- Need: 600 a year, one on each gripper.
- It locks an M8x1 stop screw after the fitter has set the opening angle. The screw's own thread in the bridge below takes the blows.
- Datum: top of the serrated washer that the nut bears on, 15 mm outside and 8.4 mm inside.
- The screw's end stands 4.3 mm above that at the widest opening, and 2.2 mm at the smallest.
- A gripped bar passes 6.2 mm above the datum. The jaws come within 14.5 mm of the screw's axis.
- Tightened with an open spanner; dry air, light dust.

At the smallest opening only 2.2 mm of screw stands above the washer, so a normal nut would hang mostly on air. This one is 2.5 mm thick: at that setting the screw fills all but 0.3 mm of it, and at the widest it stands out by 1.8 mm. With the fine thread that makes about two turns of hold, enough to lock, since the bridge takes the blows.

The hexagon is 15 mm across flats, as wide as the washer, so it presses on all the teeth. Its corners reach 8.7 mm from the axis and stay well clear of the jaws.

It is turned from free-cutting hexagon bar: drilled, tapped, chamfered and parted, then faced. Zinc plating keeps off rust. The upper corners have a 30 degree chamfer; the underside stays flat.

CAD program (CadQuery, mm):

```python
"""Locknut. Origin: middle of the underside."""

from math import radians, sqrt, tan
import cadquery as cq

STOP_D = 8
NUT_AF, NUT_T, NUT_CHAMFER = 15, 2.5, 30

flat, corner = NUT_AF / 2, NUT_AF / sqrt(3)
drop = (corner - flat) * tan(radians(NUT_CHAMFER))

envelope = (
    cq.Workplane("XZ")
    .polyline([(STOP_D / 2, 0), (corner, 0), (corner, NUT_T - drop), (flat, NUT_T), (STOP_D / 2, NUT_T)])
    .close()
    .revolve(360, (0, 0), (0, 1))
)
nut = cq.Workplane("XY").polygon(6, 2 * corner).extrude(NUT_T).intersect(envelope)

result = nut
```
